A 600 V circuit breaker has to interrupt 25 kA. In each of its three poles a stack of ten plates draws in the arc, splits it and cools it. This is one of those plates.

- It is held between two insulating walls, each 1.5 mm thick, with inner faces 32 mm apart. Each wall has two slots for it, 5.6 x 1.8 mm, 8 mm either side of the plate's middle. This middle is the datum.
- The plate must lock into the walls, so that the stack can be handled as one unit. At most 1 mm may stand outside each wall.
- The contact arm, 8 mm wide, enters from the mechanism's side and reaches about 3 mm past the datum. It must pass freely.
- The walls end 14.2 mm from the datum on the mechanism's side and 20.2 mm on the line side. Gas needs 6 mm of free length at the line end.
- The arc must be pulled away from the contacts.
- 60,000 a year.

The plate has to attract an arc and let the arm through, so it is steel with a notch open toward the mechanism. DC01 sheet, 1.5 thick, is magnetic and fits the 1.8 slots. At 60,000 a year a blanking die pays. The plates are then zinc plated.

The body is 28 x 32, which leaves 20.2 - 14 = 6.2 behind it for the gas. The notch is 13 wide, so the 8 arm has 2.5 on each side. Beyond the arm's nose it narrows to a V, about 22 deep in all. The steel round the V draws the arc toward its root, away from the contacts, and 6 of plate remains behind it.

Two tabs on each side, 5 long, pass through the walls. Once the stack is together their ends are spread to 7, wider than the 5.6 slots. They stand out by 0.8, and no screws or glue are needed.

The model, in CadQuery:

```python
"""Arc plate. The V draws the arc in. The tabs pass through the chute's walls and are spread there."""

import cadquery as cq


def span(size, middle=0):
    return middle - size / 2, middle + size / 2


CHUTE_W, CHUTE_WALL = 32, 1.5
ARC_T, ARC_L = 1.5, 28  # behind the plates a flue leads up to the vent
ARC_NOTCH = [(ARC_L / 2, 6.5), (-3.5, 6.5, 2), (-8, 0, 1)]  # half of it
ARC_TABS, ARC_TAB_L = span(16), 5
ARC_TAB_HEAD = (7, 0.8)

(head_l, head_h), outside = ARC_TAB_HEAD, CHUTE_W + 2 * CHUTE_WALL

notch = (
    cq.Workplane("XY")
    .polyline([c[:2] for c in ARC_NOTCH] + [(c[0], -c[1]) for c in ARC_NOTCH[-2::-1]])
    .close()
    .extrude(ARC_T / 2, both=True)
)
notch = notch.edges("|Z").edges(">>X[1]").fillet(ARC_NOTCH[1][2])
notch = notch.edges("|Z").edges("<X").fillet(ARC_NOTCH[2][2])

tabs = cq.Workplane("XY").pushPoints([(x, 0) for x in ARC_TABS]).box(ARC_TAB_L, outside, ARC_T)
heads = (
    cq.Workplane("XY")
    .pushPoints([(x, y) for x in ARC_TABS for y in span(outside + head_h)])
    .box(head_l, head_h, ARC_T)
)

splitter = (
    cq.Workplane("XY")
    .box(ARC_L, CHUTE_W, ARC_T)
    .edges("|Z")
    .fillet(1)
    .union(tabs)
    .cut(notch)
    .union(heads)
)

result = splitter
```
